A stepper motor hangs from this part in the base of a motorised camera, and is shifted with it to tension a toothed belt. Seen from the motor's axis, with x toward the driven pulley, the motor has a 42.3 mm square face, M3 threads on a 31 mm square and a 22 mm pilot 2 mm high; a 1 mm rubber sheet lies on the face. The part is screwed up against two M3 bosses at (10.1, ±28) when the belt has its nominal length, and must allow 1.5 mm of travel either way along x. The belt pulls with up to 28 N besides its pretension, and the motor weighs 0.13 kg. Quantity: 20,000 a year, indoors.

The motor has to slide and then stay put, which slots in a flat plate do with two screws. It is blanked from 1.5 mm galvanised strip; no bend or later plating is needed.

The body is 43.1 mm square, just over the motor's face. Two ears, 13 mm wide, reach out to y = ±32.5, which leaves 4.5 mm beyond the tension screws' centres. Their slots are 3.4 mm wide and run along x with 3 mm between end centres: the travel asked for.

A 22.2 mm hole centres the motor. Of the 2 mm pilot, 1 mm is lost in the rubber and 1 mm enters the plate, so between motor and plate the belt's pull does not rest on friction alone; along the slots it does. Four 3.4 mm holes take the motor's screws. These clamp through the rubber, so it softens the motor's ringing but does not isolate it.

The model, in build123d:

```python
"""Pan motor plate."""

import math
from build123d import *

CLEAR_D = 3.4
PITCH = 2
PINION_TEETH = 16
PAN_TEETH = 80
PAN_BELT = 106
TENSION = 3  # travel of the plate along its slots


def pitch_r(teeth):
    return teeth * PITCH / (2 * math.pi)


def centres(teeth, belt):
    """From a pulley's axis to its pinion's, with the belt taut."""
    big, small, c = pitch_r(teeth), pitch_r(PINION_TEETH), 50
    for _ in range(20):
        a = math.asin((big - small) / c)
        c = (belt * PITCH - math.pi * (big + small) - 2 * a * (big - small)) / (2 * math.cos(a))
    return c


PAN_C = centres(PAN_TEETH, PAN_BELT)
PAN_MOTOR = (42.3, 20, 31, 22, 2, 4.5)  # NEMA 17: side, length, hole pitch, pilot, its height, corner
PAN_PLATE_T = 1.5
PAN_EARS = [(-44, -28), (-44, 28)]


def outline(points):
    """A face from (x, y) points; a third number rounds that corner."""
    ring = [p[:2] for p in points]
    clockwise = sum(a[0] * b[1] - a[1] * b[0] for a, b in zip(ring, ring[1:] + ring[:1])) < 0
    with BuildSketch() as face:
        Polygon(*(ring[::-1] if clockwise else ring), align=None)
        for x, y, r in (p for p in points if len(p) == 3):
            fillet(face.vertices().sort_by_distance((x, y, 0))[0], r)
    return face.sketch


def grid(pitch):
    return [(x * pitch / 2, y * pitch / 2) for x in (-1, 1) for y in (-1, 1)]


motor = PAN_MOTOR
ear = (PAN_C + PAN_EARS[1][0], PAN_EARS[1][1])
thickness = PAN_PLATE_T

half, (x, y) = motor[0] / 2 + 0.4, ear
with BuildPart() as plate:
    with BuildSketch():
        side = [(-half, half, 3), (x - 6.5, half, 1), (x - 6.5, y + 4.5, 3), (x + 6.5, y + 4.5, 3), (x + 6.5, half, 1), (half, half, 3)]
        add(outline(side + [(u, -v, r) for u, v, r in side[::-1]]))
        Circle(motor[3] / 2 + 0.1, mode=Mode.SUBTRACT)
        with Locations(*grid(motor[2])):
            Circle(CLEAR_D / 2, mode=Mode.SUBTRACT)
        with Locations((x, y), (x, -y)):
            SlotCenterToCenter(TENSION, CLEAR_D, mode=Mode.SUBTRACT)
    extrude(amount=thickness)

result = plate.part
```
